- Foot and end stop for a drone's landing skid.
- The skid is a 20 mm tube, open at its end. Its axis must ride 13 mm above the ground.
- Datum: the tube's end face. The nearest other part on the tube is 157 mm inboard, with a radius of 12.7 mm.
- Four of these carry the whole drone: 66 N each at rest and 200 N in a hard landing.
- It slides over concrete, stubble and pickup beds and must not pull off.
- Water, mud, sun and crop chemicals.
- 32,000 a year.

The ride height fixes the outside at 26 mm, which leaves 3 mm of rubber round the tube. EPDM stands weather and gives under the landing load. After 0.3 mm of squeeze the harder part inboard touches too and shares the load.

The cap is a plain cup, pressed over a core. It covers 40 mm of tube, which gives the adhesive a long sleeve to hold when the skid is dragged. Its bore is 20.06 mm, a close fit that keeps the glue thin, and the mouth opens to 21 mm so that it starts easily.

About 36 mm of the outside is straight, so the load lies along a line and not on an edge. The mouth tapers to 23 mm and the closed end is bevelled, so that neither catches on stubble. The end wall is 3 mm thick and keeps mud out of the tube.

The part in CadQuery (millimetres):

```python
"""Skid cap."""

import cadquery as cq

SKID_D = 20
SKID_Z = 13

cap = (
    cq.Workplane("XZ")
    .polyline([
        (0, 3),
        (SKID_Z - 2.5, 3),
        (SKID_Z, 0.5),
        (SKID_Z, -36),
        (SKID_Z - 1.5, -40),
        (SKID_D / 2 + 0.5, -40),
        (SKID_D / 2 + 0.03, -39),
        (SKID_D / 2 + 0.03, 0),
        (0, 0),
    ])
    .close()
    .revolve(360, (0, 0), (0, 1))
)

result = cap
```
